This is the movable flap at the trailing edge of a model airplane's port wing, which swings 20° up and down and takes 0.054 N m about its hinge at 25 m/s. The hinge is a strip of tape on the wing's flat underside, 41 mm ahead of the trailing edge; the gap in the wing runs from 176.5 to 476.5 mm off the airplane's centreline, its front wall leans 8° forward from the hinge upward, and the wing's section there is about 12 mm thick, falling to 3 mm at the trailing edge. A 2 mm plywood horn at 333 mm from the centreline sinks a tongue 1.6 mm into the underside, from 11 to 21 mm behind the hinge, through a plate of 21 x 20 mm that is glued on there, and 3,000 flaps are needed a year.

The flap continues the wing's section, so its shape is given except at the front and the ends. It is a solid foam moulding of about 12 g; at this size a core would save little.

With the hinge on the underside, the front face must clear the wing as the flap goes up. It leans back 26°. Together with the wing's 8° that opens a V of 34°, of which 14° is left at full throw.

The length is 297 mm, which leaves 1.5 mm free at each end. The ends taper 1.5° upward, since the mould parts on the flat underside.

The tongue's pocket is as deep as the tongue, and its walls are drafted. It only locates the horn; the load goes into the foam through the plate glued round it.

CAD program (CadQuery, mm):

```python
"""Port aileron, in its place on the airplane: X runs aft from the nose, Y to starboard from the centreline, Z up from the belly; the wing's flat underside is at z = 105."""

import math
import cadquery as cq

DRAFT = 1.5  # on foam
PLY = 2
ROOT_Y, WING_Z = 63, 105
ROOT_LE, ROOT_TE, LE_SWEEP, TE_SWEEP = 230, 458, 3, -1.2
TE_THICK = 3
WING_OVER = (0.8, 6)  # chord fraction, % of chord; the flank is straight from here aft
TIP_LE_Y, TIP_TE_Y = 575, 546
AILERON_FROM, AILERON_TO, AILERON_CHORD, AILERON_ROD_Y = 178, 475, 41, 333
HINGE_GAP = 1
FLAP_BEVEL = 26
HORN_TONGUE = (11, 21)
HORN_SINK = 1.6
HORN_DRAFT = 7


def tan(angle):
    return math.tan(math.radians(angle))


def rect(u0, u1, v0, v1):
    return [(u0, v0), (u1, v0), (u1, v1), (u0, v1)]


def loft(*sections):
    wires = [cq.Wire.makePolygon([cq.Vector(p) for p in points], close=True) for points in sections]
    return cq.Workplane(obj=cq.Solid.makeLoft(wires, True))


def leading_x(y):
    return ROOT_LE + (y - ROOT_Y) * tan(LE_SWEEP)


def trailing_x(y):
    return ROOT_TE + (y - ROOT_Y) * tan(TE_SWEEP)


def wing_section(le, le_y, te, te_y):
    """The aft part of the port wing's section, with straight flanks and a blunt tail."""
    fraction, percent = WING_OVER
    outline = [(0.7, 0), (1, 0), (1, TE_THICK), (fraction, percent * (te - le) / 100)]
    return [(le + (te - le) * f, -le_y - (te_y - le_y) * f, WING_Z + h) for f, h in outline]


# on the tape, in the rod's plane: x aft, y along the hinge, z into the foam
hinge = cq.Plane(
    origin=(trailing_x(AILERON_ROD_Y) - AILERON_CHORD, -AILERON_ROD_Y, WING_Z),
    xDir=(1, tan(TE_SWEEP), 0),
    normal=(0, 0, 1),
)
AILERON_ENDS = (AILERON_ROD_Y - AILERON_TO, AILERON_ROD_Y - AILERON_FROM)


def at_hinge(corners, d):
    return [hinge.toWorldCoords((u, v, d)) for u, v in corners]


def cutter_section(d):
    """What lies behind the hinge between the aileron's ends, at depth d."""
    start, end = AILERON_ENDS
    return at_hinge(rect(HINGE_GAP / 2 + d * tan(FLAP_BEVEL), 110, start + d * tan(DRAFT), end - d * tan(DRAFT)), d)


def horn_section(d):
    """The drafted pocket for the horn's tongue, at depth d."""
    grow = (HORN_SINK - d) * tan(HORN_DRAFT)
    return at_hinge(rect(HORN_TONGUE[0] - grow, HORN_TONGUE[1] + grow, -PLY / 2 - grow, PLY / 2 + grow), d)


wing = loft(
    wing_section(ROOT_LE, ROOT_Y, ROOT_TE, ROOT_Y),
    wing_section(leading_x(TIP_LE_Y), TIP_LE_Y, trailing_x(TIP_TE_Y), TIP_TE_Y),
)
cutter = loft(cutter_section(-12), cutter_section(45))
horn_pocket = loft(horn_section(-1), horn_section(HORN_SINK))

result = wing.intersect(cutter).cut(horn_pocket)
```
